Chips and dust enter a gripper's open head and must not reach the motor and control board below. This seal closes the gap round the drive frame, which is 21.4 mm square with 1 mm corners and centred on the screw's axis. The two body halves close on it from opposite sides and have a groove for it, 34.9 mm wide, 26.4 mm deep over both halves and 3.2 mm high along the axis. In one corner a circuit board passes through, its near face 12 mm from the axis and its near edge 12 mm to the side; it is 5.1 mm wide and 1.2 mm thick, lies on the groove's floor and leaves 0.4 mm free to the groove's end. On the opposite side three leads of 0.7 mm pass in a channel of the body half, 3.4 mm wide and 0.8 mm deeper than the groove. There is no pressure and no movement, and the body is opened now and then for service. 1,000 a year.

The seal has to close round a frame, a board and loose leads with little force, since the body's screws are small. Closed-cell foam does that nearly everywhere: it gives way to what crosses it and doesn't soak up grease.

It is a flat ring 3 mm thick, which drops into the 3.2 mm groove. The outline is 0.85 mm larger than the groove on each long side: 3.35 mm of foam is pressed to 2.5 mm, about a quarter. The hole matches the frame at 21.4 mm, so the ring slides on without stretching and is squeezed only when the body closes.

At the board's corner a notch starts 12.85 mm from the axis both ways, so the foam presses on the board by the same 0.85 mm.

With foam alone, two ways for dust would stay open. The floor of the leads' channel is 14 mm from the axis and the foam reaches 14.05 mm, so it is hardly pressed there and doesn't get under the leads. Past the board's far edge the notch leaves the 0.4 mm gap open: the foam ends 0.35 mm short of the groove's floor. So before the ring goes in, both are filled with neutral-cure silicone over the groove's 3.2 mm height and left to cure: the channel level with the groove's floor, with the leads bedded in it, and the gap level with the board's near face. The foam then presses on both by 0.85 mm, and the leads stay in their half when the body is opened. Whoever changes the board or the leads cuts the silicone out and fills the place anew.

A steel-rule die cuts outline, hole and notch in one stroke, and costs little enough for this volume.

The model, in CadQuery:

```python
"""Bulkhead gasket."""

import cadquery as cq

SLOT_W = 21.4
ROOM_W = 35
GASKET_T = 3
GASKET_SEAT = 2.5
GASKET_SQUEEZE = 0.85
BLOCK_R = 1
BOARD_T = 1.2
BOARD_Z = -13.2
SENSOR_OUTLINE = [(12, 68.3), (17.1, 68.3), (17.1, 83), (23, 84.5), (23, 90.7), (7.5, 90.7), (7.5, 83), (12, 80.5)]
BOARD_FACE = BOARD_Z + BOARD_T


def flange_outline():
    return cq.Sketch().rect(SLOT_W, SLOT_W).vertices().fillet(BLOCK_R).reset()


def gasket_outline():
    """As cut: the shells squeeze it onto the housing's flange, the sensor board, and the silicone round the lamp's leads and past the board's far edge."""
    x = SENSOR_OUTLINE[0][0] + GASKET_SQUEEZE
    y = GASKET_SQUEEZE - BOARD_FACE
    return (
        cq.Sketch()
        .rect(ROOM_W + 2 * GASKET_SQUEEZE, SLOT_W + 2 * (GASKET_SEAT + GASKET_SQUEEZE))
        .vertices()
        .fillet(GASKET_SEAT)
        .reset()
        .push([(x + ROOM_W / 2, y + SLOT_W / 2)])
        .rect(ROOM_W, SLOT_W, mode="s")
        .reset()
        .face(flange_outline(), mode="s")
    )


gasket = cq.Workplane("XY").placeSketch(gasket_outline()).extrude(GASKET_T)

result = gasket
```
